The last piece of a laser welding head leads the beam and a stream of argon at 0.1 bar to the weld, among spatter and heat from a beam of up to 3 kW. It is carried by an aluminium gas cone with an M14 x 1 thread, 14 mm deep from its lower face; the beam's focus lies 54 mm below that face. The mouth should stand 18 mm above the focus and be adjustable by 2 mm up and 4 mm down, held by a lock nut 4 mm thick. The swinging beam fills a circle of 6.6 mm at 18 mm above the focus, 7.0 at 24, 7.7 at 36 and 9.5 at 64. Plan for 300 a year, plus spares.

Copper carries the heat up into the cone quickly, reflects most of the stray beam and gives spatter little hold. The shape is round throughout, so it is turned.

The bore follows the beam in three drilled steps, 10.5, 9 and 8 mm, which leave at least 0.4 mm all round at every setting. A straight 10.5 mm bore would clear the beam too, but the narrower mouth keeps the argon together over the weld.

The stem is 16 mm long. At the middle setting 10 mm of it is in the cone, and at the lowest 6 mm. Between cone and collar lie the 4 mm nut and the 2 mm of upward travel. A relief of 12.5 mm diameter above the collar lets the nut run right up to it.

The 17 mm collar gives the fingers a grip. Below it the tip narrows from 14 to 9.6 mm at the mouth, so it reaches into corners and the operator sees the seam.

CAD program (CadQuery, mm):

```python
"""Nozzle tip, drawn at its middle setting; z points up the beam, with the cone's lower face at -74 and the focus at -128."""

import cadquery as cq

TIP_COLLAR = -80
TIP_END = -110
TIP_THREAD = 14
TIP_STEM = 16
TIP_BORES = ((10.5, -92), (9, -104), (8, TIP_END))  # they clear the swinging beam by 0.5


def drill_steps(bores):
    """Profile corners down a hole that is drilled in steps."""
    return [p for (d, z), (less, _) in zip(bores, bores[1:]) for p in ((d / 2, z), (less / 2, z - 0.18 * (d - less)))] + [(bores[-1][0] / 2, bores[-1][1])]


TIP_RELIEF = TIP_THREAD - 1.5
NOZZLE_TIP = [
    (4.8, TIP_END), (7, TIP_COLLAR - 5), (8.5, TIP_COLLAR - 4), (8.5, TIP_COLLAR),
    (TIP_RELIEF / 2, TIP_COLLAR), (TIP_RELIEF / 2, TIP_COLLAR + 2), (TIP_THREAD / 2, TIP_COLLAR + 2),
    (TIP_THREAD / 2, TIP_COLLAR + TIP_STEM - 0.7), (TIP_THREAD / 2 - 0.7, TIP_COLLAR + TIP_STEM),
    (TIP_BORES[0][0] / 2, TIP_COLLAR + TIP_STEM), *drill_steps(TIP_BORES),
]

result = cq.Workplane("XZ").polyline(NOZZLE_TIP).close().revolve(360, (0, 0), (0, 1))
```
